One hundred mounts a year are needed to stand winch servos upright on 3 mm decks in an indoor robot. The servo's body is 32 mm long and 25 mm wide. Each end face has two M2 threads, 16 mm apart and 2.5 mm above the underside; housings project from these faces starting 8 mm above the underside. The deck has four 2.4 mm holes on 29 x 18 mm, centred under the servo, for M2 x 6 screws from below. The winch line pulls up with 20 N, 24.5 mm from the servo's middle along its length and about 20 mm to one side. It leans up to 12 degrees toward the servo or away from it, and on one drive 52 degrees away. The servo's axis is 38.5 mm above its underside.

Solid PETG, printed flat on its base, gives the shape without tooling. The frame is a shallow cradle, 38 x 25 mm, with a 4 mm base and a 2.85 mm wall at each end. The walls stand 32.3 mm apart, so the 32 mm servo drops in with 0.15 mm at each end.

Two ears on each wall carry 2.4 mm holes for the servo's M2 threads. They end 6 mm above the servo's underside, below the projecting housings.

The offset pull tries to tip the frame. Sharing the direct load and both tipping moments among four screws puts about 30 N on the worst one. Threads in printed plastic would wear, so each corner has a 3 mm hole for a brass M2 insert, 4 mm long. The deck screws reach 3 mm into these and stop short of the servo.

CAD program (build123d, mm):

```python
"""Servo frame. z = 0 is the top of the deck; the servo's underside stands at z = FRAME_T."""

from build123d import *

M2_CLEAR = 2.4
FRAME_L, FRAME_W, FRAME_T, FRAME_GAP = 38, 25, 4, 32.3
EAR_Y, EAR_Z, EAR_R, EAR_WALL_H = 8, 6.5, 3.5, 6.5
EAR_STEP_W, EAR_STEP = 6, 0.8  # the wall between two ears is set back
FRAME_HOLE_X = 14.5
FRAME_HOLE_Y = 9
FRAME_BORE = 8
INSERT_D = 3
FRAME_HOLES = [(x, y) for x in (FRAME_HOLE_X, -FRAME_HOLE_X) for y in (FRAME_HOLE_Y, -FRAME_HOLE_Y)]

with BuildPart() as frame:
    with BuildSketch(Plane.YZ):
        Rectangle(FRAME_W, EAR_WALL_H, align=(Align.CENTER, Align.MIN))
        for side in (-1, 1):
            Polygon(*[(side * y, z) for y, z in ((FRAME_W / 2, EAR_WALL_H), (EAR_Y + 2, EAR_Z + EAR_R), (EAR_Y - 2, EAR_Z + EAR_R), (EAR_Y - 6, EAR_WALL_H))][::side], align=None)
        with Locations((-EAR_Y, EAR_Z), (EAR_Y, EAR_Z)):
            Circle(M2_CLEAR / 2, mode=Mode.SUBTRACT)
    extrude(amount=FRAME_L / 2, both=True)
    fillet(frame.edges().filter_by(Axis.X).group_by(Axis.Z)[-1], 2.5)
    chamfer(frame.edges().filter_by(Axis.Y).group_by(Axis.Z)[0], 1)
    with Locations((0, 0, FRAME_T)):
        Box(FRAME_GAP, 2 * FRAME_W, 2 * EAR_Z, align=(Align.CENTER, Align.CENTER, Align.MIN), mode=Mode.SUBTRACT)
    with Locations((-FRAME_L / 2, 0, 0), (FRAME_L / 2, 0, 0)):
        Box(2 * EAR_STEP, EAR_STEP_W, 4 * EAR_Z, mode=Mode.SUBTRACT)
    with BuildSketch():
        Circle(FRAME_BORE / 2)
        with Locations(*FRAME_HOLES):
            Circle(INSERT_D / 2)
    extrude(amount=FRAME_T, mode=Mode.SUBTRACT)

result = frame.part
```
